A toy's drive sits in a case split down the middle; design the right half. Datum: the split, with x forward from the wheel axle, z from the floor, y outward, mm.

The left half brings 1.4 x 4 screws through 1.2 lugs at (x 8.5, z 21.9) and (-16.5, 21.5), and a 1.4 dowel, 3.4 long, at (7.6, 7.6). Gears of radius 5.5, 5.9 and 4.7 turn about (-4, 16), (3.1, 15.1) and (0, 10). They end at y 3.9, 6.1 and 6.1. The first two run on 1 x 16 pins centred on the split, the third on a 1.5 shaft at 516 rpm, 9.6 mN m stalled. The middle of the wheel's hub starts at y 11.9, its rim at y 10.5.

A 6 x 12 motor lies along x at y 3, z 16, front face x -10.6, and touches its twin in the left half at the split. The head offers a floor at z 3.9, a post at x 2.4, y 4, z 22.8, and, at y 7.5 to 8.6, a 4.55 saddle under the axle and a 3.4 fork round the second pin.

The wheel shaft turns in this wall, so the material has to be a bearing as well. Acetal is, and it moulds accurately enough for small gears. The shaft's bore is 1.62 mm and 5.5 mm long, carried out on a 4.4 mm nose that also lies in the head's saddle.

The wall follows the three gears, 1 mm thick. Blind bosses take the pins and leave 0.35 mm beyond the nominal end for a long one. The second pin's boss, 3.2 mm across, doubles as the trunnion in the head's fork. Inside, a stem supports the first pin right up to its gear.

Two pairs of crush ribs bite 0.1 mm into the motor's space, so it stays put while the case is open. Round the motors the face stands back 0.1 mm, so the rear screw clamps the cans. The screw lugs are 3.2 mm deep for thread, and the dowel's hole has 0.2 mm of play.

CAD program (CadQuery, mm):

```python
"""Right gearbox. Drawn with y up from the floor and z outward from the split: the brief's z and y."""

import math
import cadquery as cq

WALL = 1.2
DRAFT = 1
HEAD_FLOOR = 2.7
WHEEL_D = 20
AXLE_Z = WHEEL_D / 2
AXLE_AT = (0, AXLE_Z)
MODULE = 0.3
SHIFT = 0.35
WHEEL_ADDENDUM = 1.15
PINION_TEETH = 10
MIDDLE_TEETH = 38
OUTPUT_TEETH = 30
MOTOR_D = 6
MOTOR_L = 12
PIN_D = 1
PIN_L = 16
SHAFT_D = 1.5
PIN_ROOM = 0.35  # past each end of a gear pin, for the longest that ISO 2338 allows
RUN_FIT = 0.12
CROWN_AT = (-4, 16)  # x, z
CROWN_RIM = (4.7, 5.5)  # radii between which the crown's teeth stand
MOTOR_X = CROWN_AT[0] - 6.6  # the motors' front faces
CASE_IN, CASE_WALL, BEARING_D, BEARING_END = 6.2, 1, 4.4, 11.7  # across the head
CLAMP_GAP = 0.1  # each half stands back so far round the motors
GRIP_X, GRIP_D, GRIP = (MOTOR_X - 2.5, MOTOR_X - 9.5), 0.8, 0.1  # crush ribs hold each can in its own half
CASE_SCREW_L, CASE_PILOT_D, CASE_LUG_D, CASE_LUG_T = 4, 1.1, 3.4, 1.2
CASE_LUGS = [(8.5, 21.9), (-16.5, 21.5)]  # a driver reaches both past the wheel
DOWEL_AT, DOWEL_D, DOWEL_PLAY = (7.6, 7.6), 1.4, 0.2  # enters before the second gear pin reaches its seat, and leads it there
CASE_POST, CASE_FOOT = (2.4, 4), (-2.5, 4.2)  # where the head's posts press the case, and what it stands on
PIN_BOSS_D, PIN_BOSS_L = 3.2, 2  # the pins end in bosses; the middle pin's are trunnions, and lie in two forks of the head top
CROWN_Y = (0.25, 1.2, 3.9)
LEAD_WAY_D = 4  # round the motor's pinion and its leads
INNER_FLOOR = HEAD_FLOOR + WALL
LEAN = math.tan(math.radians(DRAFT))


def stud(at, d, z0, z1, lean=LEAN / 2):
    """A round boss or core pin, d across at z0 and growing with its draft toward z1."""
    h = abs(z1 - z0)
    base, way = cq.Vector(*at, z0), cq.Vector(0, 0, math.copysign(1, z1 - z0))
    if lean:
        solid = cq.Solid.makeCone(d / 2, d / 2 + lean * h, h, base, way)
    else:
        solid = cq.Solid.makeCylinder(d / 2, h, base, way)
    return cq.Workplane(obj=solid)


def block(x0, x1, z0, z1, depth):
    """A block that stands on the joint and narrows with its draft."""
    return (
        cq.Workplane("XY", origin=((x0 + x1) / 2, (z0 + z1) / 2, 0))
        .rect(x1 - x0, z1 - z0)
        .extrude(depth, taper=DRAFT / 2)
    )


def along_motor(x0, x1, d, foot):
    """A round of diameter d along the motor's axis, with drafted sides that run down to the height foot."""
    r, drop = d / 2, MOTOR_D / 2 - foot
    spread = r + 0.02 * drop
    return (
        cq.Workplane("YZ", origin=(x0, CROWN_AT[1], MOTOR_D / 2))
        .moveTo(r, 0)
        .threePointArc((0, r), (-r, 0))
        .lineTo(-spread, -drop)
        .lineTo(spread, -drop)
        .close()
        .extrude(x1 - x0)
    )


def middle_at():
    """The compound gear's pin, x and z: where its two centre distances meet."""
    to_axle, to_crown = MODULE * (PINION_TEETH + OUTPUT_TEETH) / 2, MODULE * (PINION_TEETH + MIDDLE_TEETH) / 2
    dx, dz = CROWN_AT[0], CROWN_AT[1] - AXLE_Z
    d = math.hypot(dx, dz)
    turn = math.atan2(dz, dx) - math.acos((to_axle ** 2 + d ** 2 - to_crown ** 2) / (2 * to_axle * d))
    return to_axle * math.cos(turn), AXLE_Z + to_axle * math.sin(turn)


def case_top():
    return CROWN_AT[1] + CROWN_RIM[1] + 0.3 + CASE_WALL


def bore(at, d, z0, z1, lead=0.15):
    """A hole with a lead-in at z0."""
    way = math.copysign(1, z1 - z0)
    return stud(at, d, z0, z1, 0).union(stud(at, d + 2 * lead, z0, z0 + (lead + 0.05) * way, -1))


def gear_rooms():
    """Each gear's centre (x, z) and the radius of the room round it."""
    tip = lambda teeth: MODULE * (teeth / 2 + WHEEL_ADDENDUM - SHIFT) + 0.25
    return [(AXLE_AT, tip(OUTPUT_TEETH)), (middle_at(), tip(MIDDLE_TEETH)), (CROWN_AT, CROWN_RIM[1] + 0.3)]


def clamp_slit():
    """Behind the gears the halves don't meet, so that the rear screw squeezes the two cans between them."""
    return cq.Workplane("XY", origin=(MOTOR_X - MOTOR_L + 0.5, CROWN_AT[1], 0)).box(2 * MOTOR_L, 2 * MOTOR_L, 2 * CLAMP_GAP)


def motor_grips():
    """Two pairs of crush ribs, which taper toward the cradle's mouth."""
    reach = (MOTOR_D + GRIP_D) / 2 - GRIP
    return [
        stud((x, CROWN_AT[1] + side * reach), GRIP_D + 0.08, MOTOR_D / 2 + 1.3, 0.8, -0.03)
        for x in GRIP_X
        for side in (1, -1)
    ]


outer, motor_z = CASE_IN + CASE_WALL, CROWN_AT[1]
lug = CASE_SCREW_L - CASE_LUG_T + 0.4  # the left half takes the screws' heads, the right one their threads
front, rear = CASE_LUGS

# walls, lugs and bearing
case = along_motor(MOTOR_X - MOTOR_L - CASE_WALL, CROWN_AT[0] - 3, MOTOR_D + 2 * CASE_WALL, 0)
for at, r in gear_rooms():
    case = case.union(stud(at, 2 * (r + CASE_WALL), 0, outer, -LEAN / 2))
case = case.union(block(*CASE_FOOT, INNER_FLOOR, AXLE_Z - 2, outer))
case = case.union(block(CROWN_AT[0] + 1, CASE_POST[0] + 1.4, motor_z + 3, case_top(), outer))
for at in (*CASE_LUGS, DOWEL_AT):
    case = case.union(stud(at, CASE_LUG_D, 0, lug, -LEAN / 2))
case = (
    case.union(block(CASE_FOOT[1] - 1, DOWEL_AT[0], DOWEL_AT[1] - 1.2, DOWEL_AT[1] + 3, lug))
    .union(block(CASE_POST[0], front[0], front[1] - 3, front[1] + 0.8, lug))
    .union(block(rear[0] - 1.4, rear[0] + 1.4, motor_z + 3.5, rear[1], lug))
    .union(stud(AXLE_AT, BEARING_D, outer, BEARING_END, -LEAN / 2))
)

# rooms for the gears, the motor and its leads
for at, r in gear_rooms():
    case = case.cut(stud(at, 2 * r, CASE_IN, 0))
case = (
    case.cut(along_motor(MOTOR_X - MOTOR_L - 0.05, MOTOR_X + 0.05, MOTOR_D, -1))
    .cut(along_motor(MOTOR_X - MOTOR_L - 2, CROWN_AT[0] - 3, LEAD_WAY_D, -1))
    .cut(clamp_slit())
)

# crown's seat, crush ribs and pin bosses
case = case.union(stud(CROWN_AT, 3, CROWN_Y[2] + 0.1, CASE_IN))
for grip in motor_grips():
    case = case.union(grip)
for at in (CROWN_AT, middle_at()):
    case = case.union(stud(at, PIN_BOSS_D, outer, outer + PIN_BOSS_L, -LEAN))

# holes for the dowel, the pins, the shaft and the screws
case = case.cut(bore(DOWEL_AT, DOWEL_D + DOWEL_PLAY, 0, lug, 0.3))
for at, z in ((CROWN_AT, CROWN_Y[2] + 0.1), (middle_at(), CASE_IN)):
    case = case.cut(bore(at, PIN_D + 0.02, z, PIN_L / 2 + PIN_ROOM, 0.3))
case = case.cut(bore(AXLE_AT, SHAFT_D + RUN_FIT, CASE_IN, BEARING_END))
for at in CASE_LUGS:
    case = case.cut(bore(at, CASE_PILOT_D, 0, lug))

result = case
```
